On the shaft of a tiny servo motor, this pinion starts a gear train: it must drive a 51-tooth nylon wheel of module 0.195, 10.0 mm across the tips, whose axis lies 5.8 mm away, at 17 : 3. The wheel's teeth have a pressure angle of 20°, are shifted inward by 1.1 of the module and are thinned by 0.02 mm for backlash. The shaft is 1.0 mm with a straight knurl 1.07 mm over its crests and 1.35 mm long; measured from the start of that knurl, the wheel's teeth lie between 0.2 and 0.75 mm. The motor gives 1.5 mN·m stalled and runs up to 25,000 rpm, the pinion has to stay on by its own grip, and 50,000 a year are wanted.

The ratio calls for nine teeth. They are shifted outward by 0.85 of the module to a tip diameter of 2.38 mm, which gives long flanks and leaves metal round the bore. Even so, only 0.23 mm remains between the 1.0 mm bore and the tooth roots. A plastic rim that thin would creep or split on the knurl, so the pinion is brass.

The mesh needs only 0.55 mm of face, but the pinion is 1.5 mm long so that it grips the whole knurl, with 0.07 mm of interference on its crests. The bore's mouth opens to 1.2 mm to start it straight.

The teeth run the full length with no shoulder, so drawn pinion wire already has the finished section. Each piece is then only faced, drilled and cut off, which suits the quantity better than cutting teeth this fine one by one.

CAD program (FreeCAD, mm):

```python
"""Motor pinion."""

import math
import FreeCAD as App
import Part
from FreeCAD import Vector


class Stage:
    def __init__(self, centres, module, pinion_teeth, pinion_shift, pinion_d, wheel_d):
        self.centres = centres
        self.module = module
        self.pinion_teeth = pinion_teeth
        self.pinion_shift = pinion_shift
        self.pinion_d = pinion_d
        self.wheel_d = wheel_d


motor_centres = 5.8
stage_1 = Stage(motor_centres, 0.195, 9, 0.85, 2.38, 10.0)
pressure_angle = 20
tip_room, root_round = 0.07, 0.35  # the round of the roots is in modules
pinion_l = 1.5
pinion_bore = 1.0
pinion_mouth = 1.2


def polar(r, angle, z=0):
    return Vector(r * math.cos(math.radians(angle)), r * math.sin(math.radians(angle)), z)


def root_radius(stage, mate_d):
    return stage.centres - mate_d / 2 - tip_room


def tooth_ring(z, stage, teeth, shift, tip_d, mate_d, thinning, first, arcs):
    """Involute teeth at height z, each flank of so many arcs, with round roots that clear the mate's tips; the first tooth points along the angle first."""
    alpha = math.radians(pressure_angle)
    base_r, tip_r, root_r = stage.module * teeth / 2 * math.cos(alpha), tip_d / 2, root_radius(stage, mate_d)
    foot_r = root_r + root_round * stage.module
    involute = lambda a: math.tan(a) - a
    at_base = (math.pi / 2 + 2 * shift * math.tan(alpha) - thinning / stage.module) / teeth + involute(alpha)
    half = lambda r: math.degrees(at_base - involute(math.acos(min(base_r / r, 1))))
    start_r = max(base_r, foot_r)
    radii = [start_r + (k / (2 * arcs)) ** 1.3 * (tip_r - start_r) for k in range(2 * arcs + 1)]
    step = 360 / teeth
    edges = []
    for k in range(teeth):
        mid = first + k * step
        flanks = []
        for side in (-1, 1):
            flank = []
            if foot_r < base_r:
                flank.append(Part.LineSegment(polar(foot_r, mid + side * half(foot_r), z),
                                              polar(base_r, mid + side * half(base_r), z)).toShape())
            for n in range(arcs):
                points = [polar(r, mid + side * half(r), z) for r in radii[2 * n:2 * n + 3]]
                flank.append(Part.Arc(*points).toShape())
            flanks.append(flank)
        tip = Part.Arc(*[polar(tip_r, mid + side * half(tip_r), z) for side in (-1, 0, 1)]).toShape()
        foot, next_foot = polar(foot_r, mid + half(foot_r), z), polar(foot_r, mid + step - half(foot_r), z)
        root = Part.Arc(foot, polar(root_r, mid + step / 2, z), next_foot).toShape()
        edges += flanks[0] + [tip] + flanks[1][::-1] + [root]
    return Part.Face(Part.Wire(edges))


def pinion_outline(stage, z=0):
    """A stage's pinion, with a tooth on +X."""
    return tooth_ring(z, stage, stage.pinion_teeth, stage.pinion_shift, stage.pinion_d, stage.wheel_d, 0, 0, 2)


pinion = pinion_outline(stage_1).extrude(Vector(0, 0, pinion_l))
pinion = pinion.cut(Part.makeCylinder(pinion_bore / 2, pinion_l))
pinion = pinion.cut(Part.makeCone(pinion_mouth / 2, pinion_bore / 2, (pinion_mouth - pinion_bore) / 2))

result = pinion
Part.show(result)
```
